A talking toy hears badly if its microphone also picks up sound from inside its own case. We need a seal and holder for that microphone.

- The microphone is a round capsule, 4 mm across and 2 mm long, with two wires at the back.
- It goes into a round pocket behind the toy's chin, 5.92 mm across and 2.6 mm deep, open to the rear, with a small lead-in.
- In the middle of the pocket's floor a sound passage begins, 2.8 mm wide, narrowing to a pinhole in the face.

Sound may reach the capsule's front only through that passage. The capsule goes in by hand, must stay in when its wires are moved, and should be shielded from the knock of nearby keys. 30,000 a year, for dry rooms.

Sealing, gripping and cushioning all call for a soft sleeve, so this is a small cup in silicone, pressed in a shut mould.

It grips by being slightly the wrong size on both sides. The outside is 6 mm in a 5.92 mm pocket, and the bore is 3.75 mm for a 4 mm capsule. The wall, 1.13 mm as moulded, is squeezed to 0.96 mm, about 15%. That closes the path round the capsule and holds it without glue.

The cup is 2.6 mm long, as deep as the pocket. The bore takes the capsule's full 2 mm, which leaves a 0.6 mm lip in front. The lip keeps the capsule off the hard floor, and its 2.8 mm opening matches the sound passage. A small lead-in at the rear lets the capsule be pushed in by hand.

The part in CadQuery (millimetres):

```python
"""Microphone boot."""

import cadquery as cq

LEAD_IN = 0.4
MIC_T = 2
BOOT_D = 6
BOOT_H = 2.6
BOOT_BORE = 3.75
BOOT_MOUTH = 2.8

boot = (
    cq.Workplane("XY")
    .circle(BOOT_D / 2)
    .extrude(BOOT_H)
    .faces("<Z")
    .workplane()
    .cboreHole(BOOT_MOUTH, BOOT_BORE, MIC_T)
)

# The lead-in of the bore
boot = boot.faces("<Z").edges(cq.selectors.RadiusNthSelector(0)).chamfer(LEAD_IN)

result = boot
```
